The last wheel of a transfer switch's gear train runs free on the drive shaft and turns it through a sliding clutch. Please design that wheel; 8,000 a year.

Zero is the face of the housing's bearing boss, on which the wheel's back runs; count forward. The driving pinion has 12 teeth, module 1.5, 20 degrees, profile shift +0.3, spans -1 to 10.5, and its axis is 42 mm away. A cover limits end play with a face at 10.2 and has a 26.2 hole round the shaft, through to 15. At that face the hole is bevelled at 45 degrees, to 27.4 across.

The clutch sleeve's rear face is at 18.5. It has two opposite pockets, each 135 degrees wide, 3.5 deep and 27.6 across outside, and lifts 4 mm to let go. Springs throw the shaft ahead of the motor, so the clutch needs 90 degrees of free play.

The shaft is 18 mm and carries the wheel on a wrapped bush 18 x 20 x 15. Its head, 22 mm across, starts at 21.7. Torque at motor stall is 32 N m, speed 30 rpm. Greased, indoors.

Wheel, hub and clutch dogs are one sintered piece. Pressing forms the teeth and both dogs without machining, and nothing has to be keyed together.

The centre distance gives 2 x 42/1.5 - 12 = 44 teeth, with a profile shift of -0.3 to match the pinion. The wheel is 10 wide, inside the pinion's length at both ends, and has 0.2 end play under the cover.

A 26 mm hub passes through the cover's hole and ends at 18.5, level with the sleeve. On it stand two dogs of 45 degrees each; in pockets of 135 degrees that leaves the 90 degrees of play. They are 3 high, so a lift of 4 frees them with 1 mm to spare, and they end at 21.5, 0.2 short of the shaft's head.

At stall each dog takes 32/(2 x 0.0115) = 1,390 N. Its root, a 45 degree piece of ring between 20 and 26 diameter, has 27 mm², so the shear is 51 MPa.

The 20 mm bore takes the bush. A radius of 0.5 joins the hub to the wheel; the bevel in the cover's hole clears it.

The part in CadQuery (millimetres):

```python
"""Output gear. Runs free on the drive shaft; two dogs on its hub drive the clutch sleeve."""

import math
import cadquery as cq

QUENCH_ROOT = 0.5
THIRD_STAGE = (1.5, 12, 44)
PROFILE_SHIFT = 0.3
BACKLASH = 0.1
OUTPUT_Z = 21
OUTPUT_WIDE = 10
LINER_WALL = 1
DRIVE_SHAFT = 18
GEAR_HUB = 26
CLUTCH_Z = 39.5
DOG_HIGH = 3
DOG_ANGLE = 45


def polar(radius, angle):
    return (radius * math.cos(math.radians(angle)), radius * math.sin(math.radians(angle)))


def dogs(inner, outer, angle, start, high):
    """Two ring sectors, left and right of the axis."""
    sketch = cq.Workplane("XY", origin=(0, 0, start))
    for middle in (0, 180):
        low, top = middle - angle / 2, middle + angle / 2
        sketch = (
            sketch.moveTo(*polar(inner / 2, low))
            .lineTo(*polar(outer / 2, low))
            .threePointArc(polar(outer / 2, middle), polar(outer / 2, top))
            .lineTo(*polar(inner / 2, top))
            .threePointArc(polar(inner / 2, middle), polar(inner / 2, low))
            .close()
        )
    return sketch.extrude(high)


def toothed(module, teeth, shift):
    """Involute teeth of 20 degrees with round roots, two arcs to a flank, one tooth on +x."""
    pressure = math.radians(20)
    pitch = module * teeth / 2
    base, tip, root = pitch * math.cos(pressure), pitch + module * (1 + shift), pitch - module * (1.25 - shift)
    thick = module * (math.pi / 2 + 2 * shift * math.tan(pressure) - BACKLASH / 2)

    def half(radius):
        roll = math.acos(min(base / radius, 1))
        return math.degrees(thick / (2 * pitch) + math.tan(pressure) - pressure - math.tan(roll) + roll)

    neck = root + module / 4
    radii = [neck + (tip - neck) * part for part in (0, 0.12, 0.3, 0.65, 1)]
    step = 360 / teeth
    sketch = cq.Workplane("XY").moveTo(*polar(neck, -half(neck)))
    for k in range(teeth):
        middle = 360 * k / teeth
        rising = [polar(r, middle - half(r)) for r in radii]
        falling = [polar(r, middle + half(r)) for r in radii]
        sketch = (
            sketch.threePointArc(rising[1], rising[2])
            .threePointArc(rising[3], rising[4])
            .threePointArc(polar(tip, middle), falling[4])
            .threePointArc(falling[3], falling[2])
            .threePointArc(falling[1], falling[0])
            .threePointArc(polar(root, middle + step / 2), polar(neck, middle + step - half(neck)))
        )
    return sketch.close()


hub = CLUTCH_Z - OUTPUT_Z

gear = toothed(THIRD_STAGE[0], THIRD_STAGE[2], -PROFILE_SHIFT).extrude(OUTPUT_WIDE)
gear = gear.union(
    cq.Workplane("XY", origin=(0, 0, OUTPUT_WIDE)).circle(GEAR_HUB / 2).extrude(hub - OUTPUT_WIDE)
)
gear = gear.edges().filter(lambda e: e.IsClosed() and e.Center().z < hub - 1).fillet(QUENCH_ROOT)
gear = gear.union(dogs(DRIVE_SHAFT, GEAR_HUB, DOG_ANGLE, hub, DOG_HIGH))
gear = gear.cut(cq.Workplane("XY").circle(DRIVE_SHAFT / 2 + LINER_WALL).extrude(hub + DOG_HIGH))

result = gear
```
